- Job: the steering pivot of one rover wheel. It hangs the wheel's carrier under a housing and is turned from above.
- Heights count from the wheel's axis.
- Housing: two 20 x 42 x 12 ball bearings at -30 to -18 and 8 to 20; a 25 x 42 x 7 lip seal below them, from -38 to -31. The housing's underside is at -38.
- The bearings must be drawn together from above, in the room between 20 and 27.
- Steering drive: a hollow output with a 16 mm hexagon, from 28 to 48. Its position scatters by about 0.1.
- Wheel carrier: top face at -48, 14 thick, with a 20 mm bore. On a 40 mm circle it has four 5.5 mm holes at 45° and two 6 mm pin holes on the cross axis.
- Load: 930 N upward, 78 mm to one side. Steering peaks at 50 N m; a knock slips the drive at 80 N m.
- Outdoors, with grit and rain.
- Six a year.

The side load bends the pin at its lower bearing: 930 N x 78 mm = 73 N m, or 93 MPa in a 20 mm journal. That and the wear under the seal call for 42CrMo4, turned, with journal and seal land ground.

A 54 x 8 flange seats on the carrier, centred by a 4 mm stub. It has four M5 threads for the clamping screws and two 6 mm holes for pins, which take the steering torque. Its top stays 2 mm below the housing.

The journal is 19.98, so the inner rings slide on and an M20 x 1 locknut draws them together. The thread starts after a 2 mm undercut.

The top is a milled hexagon, 15.85 across and 20 long. The 0.15 of play lets it enter an output that is slightly off centre, so the bearings alone locate the pin. Left open, it would also let the wheel turn by about 1° each way and shimmy, so weak retaining compound fills it at assembly; it lets go when warmed. At 80 N m, a round core of that size sees 102 MPa.

The model, in build123d:

```python
"""Kingpin. An M20 x 1 locknut draws its bearings together, and its hexagon stands in the steering drive's hollow output."""

import math
from build123d import *

LEAD = 0.5  # lead-in chamfers
FIT = 0.04
SLIP = 0.02
KING_BEARING, KING_BEARINGS_AT, KING_SEAL = (20, 42, 12), (-30, 8), (25, 42, 7)  # 6004
KING_FOOT = -48
KING_FLANGE_D = 54
KING_FLANGE_T = 8
KING_BOLT_R = 20
KING_DOWEL_D = 6
KING_HEX, KING_HEX_FROM, KING_TOP = 16, 27, 47  # the hexagon that the steering drive turns
KING_HEX_PLAY = 0.15  # off its flats, so that it enters every drive's output and leaves the centring to the bearings
DOWN = (Align.CENTER, Align.CENTER, Align.MAX)


def sin(degrees):
    return math.sin(math.radians(degrees))


def cos(degrees):
    return math.cos(math.radians(degrees))


def polar(r, degrees, centre=(0, 0)):
    return (centre[0] + r * cos(degrees), centre[1] + r * sin(degrees))


def circle_of(r, count=4, start=45):
    return [polar(r, start + k * 360 / count) for k in range(count)]


def rounded_line(*corners, close=False):
    """Straights through (x, y) or (x, y, corner radius)."""
    points, spans = [Vector(c[0], c[1]) for c in corners], []
    for k, (p, c) in enumerate(zip(points, corners)):
        if len(c) < 3:
            spans.append((p, None, p))
            continue
        back, on = (points[k - 1] - p).normalized(), (points[(k + 1) % len(points)] - p).normalized()
        half = back.get_angle(on) / 2
        leg = c[2] * cos(half) / sin(half)
        spans.append((p + back * leg, p + (back + on).normalized() * (c[2] / sin(half) - c[2]), p + on * leg))
    edges = []
    for k, (start, middle, end) in enumerate(spans):
        if middle is not None:
            edges.append(Edge.make_three_point_arc(start, middle, end))
        following = spans[(k + 1) % len(spans)][0]
        if (close or k + 1 < len(spans)) and (following - end).length > 1e-6:
            edges.append(Edge.make_line(end, following))
    return Wire(edges)


def upward(wire):
    face = Face(wire)
    return face if face.normal_at().Z > 0 else -face


def outline(*corners):
    return upward(rounded_line(*corners, close=True))


def turned(*corners):
    """Half the section of a round piece through (r, z) or (r, z, chamfer)."""
    points = []
    for k, c in enumerate(corners):
        p = Vector(c[0], c[1])
        beside = [Vector(*corners[j % len(corners)][:2]) for j in (k - 1, k + 1)]
        points += [p + (q - p).normalized() * c[2] for q in beside] if len(c) > 2 else [p]
    return Plane.XZ * outline(*[(p.X, p.Y) for p in points])


def bore(d, depth):
    Cylinder(d / 2, depth, align=DOWN, mode=Mode.SUBTRACT)


def holes(points, z, d, depth):
    with Locations(*[(x, y, z) for x, y in points]):
        bore(d, depth)


def king_dowels():
    """Places of the pins that take the steering's torque from the kingpin into the wheel carrier."""
    return circle_of(KING_BOLT_R, 2, 0)


def kingpin_section():
    r, flange_to, thread_from = KING_BEARING[0] / 2, KING_FOOT + KING_FLANGE_T, KING_BEARINGS_AT[1] + KING_BEARING[2]
    return turned((0, KING_FOOT - 4), (r - FIT / 2, KING_FOOT - 4, LEAD), (r - FIT / 2, KING_FOOT), (KING_FLANGE_D / 2, KING_FOOT, LEAD), (KING_FLANGE_D / 2, flange_to, LEAD),
                  (KING_SEAL[0] / 2, flange_to), (KING_SEAL[0] / 2, KING_BEARINGS_AT[0], LEAD), (r - SLIP / 2, KING_BEARINGS_AT[0]),
                  (r - SLIP / 2, thread_from - 2), (r - 0.8, thread_from - 2), (r - 0.8, thread_from), (r, thread_from),
                  (r, KING_HEX_FROM - 1), (r - 1, KING_HEX_FROM), (r - 1, KING_TOP, 1.5), (0, KING_TOP))


with BuildPart() as kingpin:
    revolve(kingpin_section(), Axis.Z)
    with BuildSketch(Plane.XY.offset(KING_HEX_FROM)):
        Circle(KING_HEX)
        RegularPolygon((KING_HEX - KING_HEX_PLAY) / 2, 6, major_radius=False, rotation=30, mode=Mode.SUBTRACT)
    extrude(amount=KING_TOP - KING_HEX_FROM, mode=Mode.SUBTRACT)
    holes(circle_of(KING_BOLT_R), KING_FOOT + KING_FLANGE_T, 5, KING_FLANGE_T)
    holes(king_dowels(), KING_FOOT + KING_FLANGE_T, KING_DOWEL_D, KING_FLANGE_T)

result = kingpin.part
```
